Outer, most visible half of the casing on a reception robot's forearm.

- Datum: elbow centre, on the outer face of a 5 mm metal arm plate; "out" is away from the body.
- Inner casing half: meets the cover 1 mm out. Shared outline: 46 high at the elbow, 44 at 110 mm toward the wrist, 40 at 135, rounded off 31 behind the elbow.
- Fixing: M3 screws come through the plate at 30 and 105 toward the wrist and stand out 4 mm. Nothing may show outside.
- Hand: begins at 135.5; its wrist reaches 20 out and its fist 24.
- Upper arm cover: ends 24 above the elbow centre, where it is 8 out.
- Visitors grip it; the plate takes the arm's load.
- The same cover should fit left and right arms. 60 a year.

The screws arrive from behind, so the cover needs threads inside and a clean face outside. I sinter it in PA12, which forms a 2 mm skin with its bosses in one go and without a mould.

Each of the two 8 mm bosses reaches back to the plate and has a 4 mm hole, 7 deep, for a 5 mm heat-set M3 insert. The screw's 4 mm then sit in brass, not in nylon, and the cover can be taken off repeatedly. Because the bosses bear on the plate, tightening doesn't bend the skin.

The depth grows from 12 mm at the elbow to 20 at the wrist, measured from the joint with the inner half. At the elbow that stays close to the slim upper arm; at the wrist it just covers the hand's root, and the fist still stands out further.

The wrist end is open, as the hand begins 0.5 mm in front of it, and the other end closed. The plate passes behind the cover, through the inner half. Top and bottom mirror each other, so one part fits both arms.

The part in CadQuery (millimetres):

```python
"""Forearm cover. y points out from the joint with the inner half, so y = 0 lies 1 mm outside the datum on the plate. z = 0 is the elbow centre, with the wrist toward -z; x runs across the height."""

import cadquery as cq
import math

Y = cq.Vector(0, 1, 0)
Z = cq.Vector(0, 0, 1)
INSERT_LENGTH = {3: 5, 4: 6}  # heat-set inserts, in a hole of d + 1
SEAM = 0.2  # this cover's gap to the parting
ARM_WALL = 2
FOREARM_ROWS = [(-135, 20, 17, 3.5, 20, 3), (-110, 22, 18, 4, 19, 3.5), (-50, 23, 18, 5, 15, 3.5), (0, 23, 18, 5, 12, 3.5),
                (15, 21, 18, 4.5, 11, 3), (26, 15, 17, 4, 9, 3), (31, 7, 14, 3, 5, 2.5)]
ARM_X = 204
ARM_PLATE_IN = 198
ARM_PLATE_T = 5
FOREARM_SCREWS = (-30, -105)


def running(steps):
    """The running total of steps, from 0."""
    run = [0]
    for step in steps:
        run.append(run[-1] + step)
    return run


def eased(rows, count):
    """count rows on curves that pass through the given ones and never overshoot them."""
    moves = [cq.Vector(b[0] - a[0], b[1] - a[1], max(b[2] - a[2], b[4] - a[4], key=abs)) for a, b in zip(rows, rows[1:])]
    steps = [move.Length ** 0.5 for move in moves]
    rates = [[(v - u) / h for u, v in zip(a, b)] for a, b, h in zip(rows, rows[1:], steps)]
    slopes = [rates[0], *([2 * p * q / (p + q) if p * q > 0 else 0 for p, q in zip(a, b)] for a, b in zip(rates, rates[1:])), rates[-1]]
    run, out = running(steps), []
    for i in range(count):
        s = i * run[-1] / (count - 1)
        k = min(sum(u <= s for u in run), len(steps)) - 1
        t, h = (s - run[k]) / steps[k], steps[k]
        out.append([(1 + 2 * t) * (1 - t) ** 2 * a + t * (1 - t) ** 2 * h * p + t * t * (3 - 2 * t) * b + t * t * (t - 1) * h * q
                    for a, b, p, q in zip(rows[k], rows[k + 1], slopes[k], slopes[k + 1])])
    return out


def quarter(half, depth, fullness, count):
    """Points (x, y) of a quarter outline from the parting to the middle, closer together round the corner."""
    fine = []
    for k in range(241):
        c, s = math.cos(k * math.pi / 480), math.sin(k * math.pi / 480)
        r = (abs(c) ** fullness + s ** fullness) ** (-1 / fullness)
        fine.append((half * r * c, depth * r * s))
    headings = [math.atan2(a[0] - b[0], b[1] - a[1]) for a, b in zip(fine, fine[1:])]
    lengths = running(math.hypot(b[0] - a[0], b[1] - a[1]) for a, b in zip(fine, fine[1:]))[1:]
    run = [0, *(length / lengths[-1] + 0.3 * (heading - headings[0]) for length, heading in zip(lengths, headings))]
    points = []
    for k in range(count):
        s = run[-1] * k / count
        i = sum(u <= s for u in run) - 1
        t = (s - run[i]) / (run[i + 1] - run[i])
        points.append(tuple(u + (v - u) * t for u, v in zip(fine[i], fine[i + 1])))
    return points + [(0, depth)]


def half_net(rows, gap=SEAM, along=24, across=8):
    """The net of points on the rear half of a body that stands along z and parts at y = 0."""
    net = []
    for z, half, _, _, depth, fullness in eased(rows, along):
        points = quarter(half, depth - gap, fullness, across)
        net.append([cq.Vector(x, y + gap, z) for x, y in points + [(-x, y) for x, y in points[-2::-1]]])
    return net


def run_at(points, k):
    """The direction of a line of points at its k-th."""
    if k in (0, len(points) - 1):
        way = 1 if k == 0 else -1
        return (points[k + way] * 4 - points[k] * 3 - points[k + 2 * way]).normalized() * way
    return (points[k + 1] - points[k]).normalized() + (points[k] - points[k - 1]).normalized()


def slid(row, towards, axis, level):
    """The points of row, each moved along the line to its neighbour until it lies at level along axis."""
    return [p + (q - p) * ((level - p.dot(axis)) / (q - p).dot(axis)) for p, q in zip(row, towards)]


def inset(net, wall):
    """The net that lies wall further in, square to the surface. Its first end is cut level, its last is shut by a flat cap."""
    columns = list(zip(*net))
    inner = [[p - run_at(row, j).cross(run_at(columns[j], i)).normalized() * wall for j, p in enumerate(row)] for i, row in enumerate(net)]
    inner[0] = slid(inner[0], inner[1], Z, net[0][0].z)
    level = net[-1][0].z - wall
    while min(level - p.z for p in inner[-2]) < 0.02:
        del inner[-1]
    inner[-1] = [cq.Vector(p.x, p.y, level) for p in inner[-1]]
    for row in inner:
        row[0], row[-1] = slid((row[0], row[-1]), (row[1], row[-2]), Y, net[0][0].y)
    return inner


def between(a, b, c, t):
    """The point at t of the way from a to b, on the parabola through a, b and c."""
    h, k = (b - a).Length, (c - b).Length
    return a + (b - a) * t + ((c - b) * (1 / k) - (b - a) * (1 / h)) * (t * (t - 1) * h * h / (h + k))


def ribs(net):
    """A spline through each row, closed by its chord. Three more at each end keep a loft through them from curling there."""
    first, last = ([[between(*points, t) for points in zip(*rows)] for t in (0.04, 0.16, 0.45)] for rows in (net[:3], net[:-4:-1]))
    return [cq.Wire.assembleEdges([cq.Edge.makeSpline(row, parameters=list(range(len(row)))), cq.Edge.makeLine(row[-1], row[0])])
            for row in (net[0], *first, *net[1:-1], *last[::-1], net[-1])]


def nearest(shapes, point):
    """The one of shapes that lies nearest to point."""
    spot = cq.Vertex.makeVertex(*point.toTuple())
    return min(shapes, key=lambda shape: shape.distance(spot))


def skin(net):
    """The smooth face through a net, and its edges: first row, last row, first column, last column."""
    i, j = len(net) // 2, len(net[0]) // 2
    face = nearest(cq.Solid.makeLoft(ribs(net)).Faces(), net[i][j])
    return face, [nearest(face.Edges(), p) for p in (net[0][j], net[-1][j], net[i][0], net[i][-1])]


def layer(net, wall):
    """The wall that lies under a net."""
    nets = [net, inset(net, wall)]
    (outer, outer_edges), (inner, inner_edges) = map(skin, nets)
    faces = [outer, inner]
    for k, pair in enumerate(zip(outer_edges, inner_edges)):
        if k == 1:
            chords = [cq.Edge.makeLine(n[-1][0], n[-1][-1]) for n in nets]
            faces += [cq.Face.makeFromWires(cq.Wire.assembleEdges([edge, chord])) for edge, chord in zip(pair, chords)]
            pair = chords
        faces.append(cq.Face.makeRuledSurface(*pair))
    return cq.Solid.makeSolid(cq.Shell.makeShell(faces)).fix()


PLATE_OUTER = ARM_PLATE_IN + ARM_PLATE_T - ARM_X


def limb_shell(rows, screws):
    """The rear half of a limb, with a boss at each screw that reaches the arm plate."""
    body = cq.Workplane(obj=layer(half_net(rows), ARM_WALL))
    plate = cq.Workplane("XZ", origin=(0, PLATE_OUTER, 0))
    for z in screws:
        row = min(eased(rows, 200), key=lambda r: abs(r[0] - z))
        wall = row[4] - ARM_WALL / 2
        body = body.union(plate.moveTo(0, z).circle(8 / 2).extrude(-(wall - PLATE_OUTER)))
    inserts = plate.pushPoints([(0, z) for z in screws]).circle((3 + 1) / 2).extrude(-(INSERT_LENGTH[3] + 2))
    return body.cut(inserts)


result = limb_shell(FOREARM_ROWS, FOREARM_SCREWS)
```
